A wheel fork needs a bearing sleeve at its centre, so that it can swivel on an upright 16 mm pin.

Take the axis of the fork's crossbar as zero height. The crossbar is two halves of 22 mm steel tube, welded to the sleeve from both sides and cut to suit it. A 4 mm steel steering plate, also cut to suit, lies from 11 to 15 mm up and is welded on from below. A flat pad slides on its top face, so nothing may stand above 15 mm.

Two dry plain bearings, 16 x 18 mm, are pressed in from the ends. Each takes 11 mm of bore and has a 24 mm flange, 1 mm thick. They must line up after welding.

A sideways shove of 200 N can act on the wheel at the ground, 391 mm below zero. Four forks a machine, five machines a year.

Welding will pull this sleeve out of round, and the bearings have to line up. That sets the order of work: turn it from S235 bar with the bore 1 mm small, weld the fork, bore the sleeve true at 17.7 mm, then ream 18 mm straight through in one pass. The reamer alone would follow the pulled hole, and 1 mm is too much for it.

The outside is 24 mm, the size of the bearing flanges, so each flange is backed by the full end face. The wall is then 3 mm, enough to weld 1.5 mm tube to without burning through.

The length is 26 mm, centred on the crossbar. Two bearings take 22 mm and leave a 4 mm gap between them. The upper flange ends at 14 mm, 1 mm below the plate's sliding face.

The bearings' centres are 16 mm apart, so the shove loads each with roughly 200 × 391 / 16 = 4.9 kN if the pad takes none of it. Over 16 x 12 mm that is 25 MPa, for a moment only. Both outer edges have a 0.5 mm chamfer.

CAD program (build123d, mm):

```python
"""Kingpin bush. z = 0 is its lower end, 13 mm below the crossbar's axis."""

from build123d import *

BUSH_D = 24
BUSH_BORE = 18
BUSH_L = 26


def turned(profile, mode=Mode.ADD):
    """A profile of (radius, z), revolved about z."""
    with BuildSketch(Plane.XZ) as section:
        Polygon(*profile, align=None)
    revolve(section.sketch, Axis.Z, mode=mode)


BUSH_PROFILE = [(BUSH_D / 2 - 0.5, 0), (BUSH_D / 2, 0.5), (BUSH_D / 2, BUSH_L - 0.5), (BUSH_D / 2 - 0.5, BUSH_L)]

with BuildPart() as bush:
    turned([(BUSH_BORE / 2, 0), *BUSH_PROFILE, (BUSH_BORE / 2, BUSH_L)])

result = bush.part
```
